A drone's spray rod must yield when it strikes stubble, then hang straight again. This piece joins it to the fixed spigot above and carries the liquid: pesticide or fertiliser, up to 4.8 bar.

Spigot and rod are both 14 mm in diameter, in line, with 8 mm between their ends. The rod and its nozzle reach 226 mm down from the joint. On each side a ferrule, made for 19 mm outside diameter, is crimped between 8 and 16 mm from the end, over two grooves 12.5 mm in diameter. A boss on the fixed part leaves 19.5 mm of spigot free; the rod is free for longer.

8,000 a year.

A joint that bends any way, springs back and carries liquid is simplest as a length of hose. It is cut from braid-reinforced silicone hose. The rubber bends and recovers, and the braid holds the pressure.

The ferrule sets 19 mm outside. A 3 mm wall makes the bore 13 mm, so the hose stretches 1 mm over each 14 mm end and seals there before it is crimped.

The length is 44 mm: 18 mm on each side and the 8 mm gap between. The 18 mm covers the whole ferrule with 2 mm to spare and stops 1.5 mm short of the boss. All the bending falls in the short gap, so the rod hangs steady but can still tip. Some spray chemicals may swell silicone, so it needs a soak test in those that customers use.

CAD program (OpenSCAD, mm):

```openscad
// Rod root. A length of hose: it gives way when the rod strikes something.

$fn = 96;

FLEX_D = 19;
FLEX_WALL = 3;
FLEX_L = 44;

eps = 0.01;

module ring(inside, outside, z0, z1) {
    translate([0, 0, z0])
        difference() {
            cylinder(d = outside, h = z1 - z0);
            translate([0, 0, -eps])
                cylinder(d = inside, h = z1 - z0 + 2 * eps);
        }
}

ring(FLEX_D - 2 * FLEX_WALL, FLEX_D, 0, FLEX_L);
```
